Upper body shell of a diffusion pump with a 150 mm inlet; 400 a year. Heights are from its lower end.

- Below: a steel tube, 159 outside and 154 bore, butts against it.
- Above: it enters a flange socket of 164.8 bore, 6 deep, whose floor is 279 up.
- A cap 75 across hangs on the axis, 211 up. The free ring round it must be well over the inlet's 177 cm².
- Vapour jets strike the inside, which must be cooled. Copper water tube of 10 mm is wound to fit and pushed on from both ends.
- Joined to it: a steel block inside, 229 up; two posts outside, 165 up.
- On one side a flange edge stands 127 from the axis, between 108 and 120 up. Shell and water tube must both clear it.
- Loads: 0.1 MPa from outside, and a pump of up to 22 kg hanging from the top.

A straight 150 mm tube would leave only 132 cm² round the 75 mm cap, less than the inlet itself. The shell therefore swells to 216 outside, 130 up. At the cap it is still about 194 inside, which leaves about 250 cm². With the water tube on, it reaches 118 from the axis and clears the neighbouring flange by 9.

The outline grows steadily from each end to the widest point, so wound coils can be pushed on from both sides. Short straight ends, 159 and 164 outside, fit the tube below and the socket above.

It is spun in one piece from 2.5 mm DC01, a ductile sheet. Drawing dies are hard to justify for 400 a year, and two halves would add a girth weld on the vacuum side. Both ends are narrower than the middle, so the mandrel has to split to come out.

Buckling pressure is about 0.92 × 210,000 × (2.5/107)^2.5 / 2.6 = 6 MPa, against 0.1 applied.

The model, in build123d:

```python
"""Bulge."""

from math import acos, degrees, sin
from build123d import *

BORE, BOILER_D, SEAM_Z = 150, 159, 175
BULGE_D, BULGE_Z, NECK_D, SHELL_T = 216, 305, 164, 2.5  # the wall
WAIST_R, SHOULDER_R, NECK_R = 135, 385, 15
WAIST_ANGLE = acos(1 - (BULGE_D - BOILER_D) / (4 * WAIST_R))
NECK_ANGLE = acos(1 - (BULGE_D - NECK_D) / (2 * (SHOULDER_R + NECK_R)))
WAIST_Z = BULGE_Z - 2 * WAIST_R * sin(WAIST_ANGLE)
INLET_Z = 464
SOCKET_H = 6
INLET = dict(d=225, t=16, bore=BORE, pipe=NECK_D, circle=200, holes=8, hole=11, ring=170, cord=5.3, wide=7, deep=4)
BULGE_H = INLET_Z - INLET["t"] + SOCKET_H - SEAM_Z


def bulge_line():
    half, waist, neck = SHELL_T / 2, degrees(WAIST_ANGLE), degrees(NECK_ANGLE)
    with BuildLine() as line:
        edge = Line((BOILER_D / 2 - half, 0), (BOILER_D / 2 - half, WAIST_Z - SEAM_Z))
        for radius, angle in ((WAIST_R + half, -waist), (WAIST_R - half, waist), (SHOULDER_R - half, neck), (NECK_R + half, -neck)):
            edge = JernArc(edge @ 1, edge % 1, radius, angle)
        Line(edge @ 1, (NECK_D / 2 - half, BULGE_H))
    return line.wire()


def wall(line, thickness, plane=Plane.XZ):
    with BuildSketch(plane) as section:
        trace(line, thickness)
    return section.sketch


line = bulge_line()
thickness = SHELL_T

with BuildPart() as shell:
    revolve(wall(line, thickness), Axis.Z)

result = shell.part
```
